- Last stop for a lifting mast: a polyurethane buffer on the mast's top plate lands on it if the lift overruns downward.
- It stands on a steel ledge that runs from 30 to 72 out from the mast's axis.
- The buffer is 40 in diameter, centred 51 from that axis. It must meet the stop 89 above the ledge.
- Screw heads on the mast pass by with their faces 28 from the axis.
- The blow is 18 kN, straight down, and rare.
- One per machine, 30 a year.

A solid 40 mm square bar, sawn to 89, does the whole job. Centred under the buffer it reaches from 31 to 71, so it covers the buffer's full width, stands wholly on the ledge and clears the passing screw heads by 3 mm. A 50 mm bar on the same centre would start at 26 and foul them.

Strength doesn't decide the size: 18,000 N over 1,600 mm² is 11 MPa in S235. A tube would also carry that, but its open end would cut into the polyurethane and need a cap. The solid bar costs about a kilogram of steel and saves a plate and a weld.

It is welded to the ledge along three sides of its foot and painted. The side toward the mast gets no weld: a 3 mm bead there would use up the whole gap to the screw heads. The blow presses the post onto the ledge, so the weld only has to keep it in place.

The part in FreeCAD (millimetres):

```python
"""Stop post. The origin is the bar's centre: half its height above the ledge, and 51 out from the mast's axis. Z is up."""

import math
import FreeCAD as App
import Part
from FreeCAD import Vector

MODULE = 4
TOOTH_PITCH = math.pi * MODULE
MOULD_MAST_Z = 505
BOARD_STROKE = [-200, 1000]
BOARD_MAST_Z = MOULD_MAST_Z + 23 * TOOTH_PITCH
STOP_POST = (40, 40, round(BOARD_MAST_Z + BOARD_STROKE[0] - MOULD_MAST_Z))  # raises the seat for the board mast, whose stroke ends higher


def sawn_bar(x, y, z):
    return Part.makeBox(x, y, z, Vector(-x / 2, -y / 2, -z / 2))


result = sawn_bar(*STOP_POST)
Part.show(result)
```
